Left palm of a small gesturing robot, 40 a year, white to look at. It joins the wrist to three fingers and a thumb that visitors pose by hand. Origin: centre of the wrist cuff's face; z up the forearm, x away from the body, y back, mm. The palm faces −x.

- Wrist stud: 6 diameter spigot from z −1.6 to −6.5, with a flat 2.4 behind the axis.
- Finger knuckles: 5.8 diameter balls at (−2.2, −8.2, −26.6), (−2, 0, −27) and (−0.6, 8.2, −24.5). Each bends from straight down to 70° towards −x.
- Each knuckle turns on a blade 1.2 thick and 3.3 wide, whose tang runs 8.5 up from the ball's centre into the palm, leaning 15° towards +x.
- Thumb: 5.4 diameter ball at (−4.6, −8, −9), tilted 28° inward and 18° forward, also bending 70°. Beyond the ball the thumb is up to 6.6 thick. Its blade's tang is 7 long from the ball's centre and leans 50° from the thumb's own axis, towards +x. Its 1 mm hinge pin goes in from behind.

Worst load: 5 N at a finger tip, 40 below the stud.

A palm is a free shape with angled slots inside, and 40 a year repay no mould. I print it in PA12 powder, smooth it and paint it, masking the joints.

The body grows from an oval about 10 mm across at the wrist to a flat section nearly 26 mm wide at the knuckles. It is thickest, 14.5 mm, just below the stud, where the finger load bends it most: 5 N × 40 mm = 0.2 N m. The stud's D-shaped hole is 5.2 mm deep with 0.1 mm for adhesive, and its flat stops the hand from twisting on it.

The lower end is cut as an arch, 1.1 mm above the centres of the three knuckles. It faces 35° inward, the middle of their travel, so the fingers clear it alike when straight and when bent. Each ball sits in a socket with 0.3 mm clearance under a 1.5 mm rounded rim.

Slots 1.4 mm wide take the blades' tangs for bonding. The thumb has a scooped recess, with a 1.5 mm passage behind it for its pin.

CAD program (build123d, mm):

```python
"""Left palm."""

import math
from functools import cache
from build123d import *

SEAM = 0.3  # clearance round the knuckles and the thumb
BOND = 0.1  # glue line
STUD_FOOT = -1.6
STUD_SPIGOT_D, STUD_END, STUD_FLAT = 6, -6.5, 2.4
PALM_ROWS = [  # height and x of the middle, thickness, slant; twist and half width
    (STUD_FOOT, 0.2, 9.6, 0, 0, 5.2), (-3.4, -0.1, 12.8, 0, 0, 7.2), (-6.5, -0.2, 14.5, 0, 0, 9.2), (-11, -0.1, 14.4, 3, 2, 11), (-16, 0, 12.9, 12, 4, 12),
    (-20.5, 0, 11, 24, 5, 12.6), (-24, -0.8, 9.4, 33, 2, 12.8), (-26.5, -2.2, 8.2, 35, -1, 12.5),
]
FINGER_PITCH = 8.2
KNUCKLES = [(-2.2, -FINGER_PITCH, -26.6), (-2, 0, -27), (-0.6, FINGER_PITCH, -24.5)]
SOCKET_MOUTH, PALM_RIM = 1.1, 1.5  # the palm ends so far above the knuckles' centres, in a rounded rim
KNUCKLE_R = 2.9
FINGER_RANGE = 70
BLADE_T = 1.2
BLADE_W = 3.3
KNUCKLE_TANG = (8.5, 15)
THUMB_TANG = (7, 50)
PIN_D = 1
THUMB_ROOT, THUMB_IN, THUMB_FORWARD = (-4.6, -8, -9), 28, 18
THUMB_LINK_R = 2.7
THUMB_R = 3.3
HANG = (Align.CENTER, Align.CENTER, Align.MAX)


def rods(places, d, y0, y1, mode=Mode.ADD):
    """Posts or holes along y at (x, z)."""
    with Locations(*[(x, (y0 + y1) / 2, z) for x, z in places]):
        Cylinder(d / 2, abs(y1 - y0), rotation=(90, 0, 0), mode=mode)


def oval(points):
    return Wire([Edge.make_spline([Vector(p) for p in points], periodic=True, parameters=list(range(len(points) + 1)))])


def turns(count):
    return [2 * math.pi * k / count for k in range(count)]


def knuckle_place(side, finger):
    x, y, z = KNUCKLES[finger]
    return Pos(side * x, y, z)


def thumb_place(side):
    x, y, z = THUMB_ROOT
    return Pos(side * x, y, z) * Rot(-THUMB_FORWARD, 0, 0) * Rot(0, side * THUMB_IN, 0)


def tang(length, lean, grow=0.0):
    with BuildSketch() as strip:
        with Locations(Rot(0, 0, -lean)):
            Rectangle(BLADE_W + 2 * grow, length + 2 * grow, align=(Align.CENTER, Align.MIN))
    return strip.sketch


UPRIGHT = Rot(90, 0, 0)


def tang_slot(size, place):
    with BuildPart() as slot:
        extrude(tang(*size, BOND * 1.2), amount=BLADE_T / 2 + BOND, both=True)
    return slot.part.moved(place)


@cache
def make_left_palm():
    sections = []
    for z, x, thick, slant, twist, half in PALM_ROWS:  # oval at the wrist, and flat with round sides at the knuckles
        points = [(math.copysign(thick / 2, -math.sin(t)) * math.sqrt(1 - abs(math.cos(t)) ** (2.2 - z / 10)), half * math.cos(t), 0) for t in turns(24)]
        sections.append(oval(points).moved(Pos(x, 0, z) * Rot(0, slant, 0) * Rot(0, 0, -twist)))
    mouth = Plane(Rot(0, FINGER_RANGE / 2, 0) * Location(Plane.YZ))  # the knuckles lie on an arch that faces the middle of the fingers' range
    first, middle, last = (Vector(tuple(mouth.to_local_coords(Vector(centre)))[:2]) + (0, SOCKET_MOUTH) for centre in KNUCKLES)
    arch = Edge.make_three_point_arc(first, middle, last)
    with BuildPart() as outline:
        with BuildSketch(mouth):
            with Locations(arch.arc_center):
                Circle(arch.radius)
                Rectangle(2 * arch.radius, 2 * arch.radius, align=(Align.CENTER, Align.MIN))
        extrude(amount=30, both=True)
    with BuildPart() as scoop:  # the thumb's socket
        Sphere(THUMB_LINK_R + 0.8)
        with BuildSketch(Plane.XZ):
            Polygon((0, 0), (0, -20), (-20, -20), (-20, -20 / math.tan(math.radians(FINGER_RANGE))), align=None)
        extrude(amount=THUMB_R + 0.2, both=True)
        for bend in (0, FINGER_RANGE):
            Cylinder(THUMB_R + SEAM, 20, align=HANG, rotation=(0, bend, 0))
        rods([(0, 0)], PIN_D + 0.5, 0, 30)  # its pin is pushed in from behind
    with BuildPart() as palm:
        add(Solid.make_loft(sections))
        add(outline.part, mode=Mode.INTERSECT)
        fillet(palm.faces().filter_by(GeomType.CYLINDER)[0].edges(), PALM_RIM)
        with Locations(*KNUCKLES):  # a round socket for each knuckle
            Sphere(KNUCKLE_R + SEAM, rotation=(0, FINGER_RANGE / 2, 0), mode=Mode.SUBTRACT)
        add(scoop.part.moved(thumb_place(1)), mode=Mode.SUBTRACT)
        add([tang_slot(KNUCKLE_TANG, knuckle_place(1, k) * UPRIGHT) for k in range(3)] + [tang_slot(THUMB_TANG, thumb_place(1) * UPRIGHT)], mode=Mode.SUBTRACT)
        with BuildSketch(Plane.XY.offset(STUD_FOOT)):  # for the wrist stud
            Circle(STUD_SPIGOT_D / 2 + BOND)
            with Locations((0, STUD_FLAT + BOND)):
                Rectangle(10, 5, align=(Align.CENTER, Align.MIN), mode=Mode.SUBTRACT)
        extrude(amount=STUD_END - STUD_FOOT - 0.3, mode=Mode.SUBTRACT)
    return palm.part


result = make_left_palm()
```
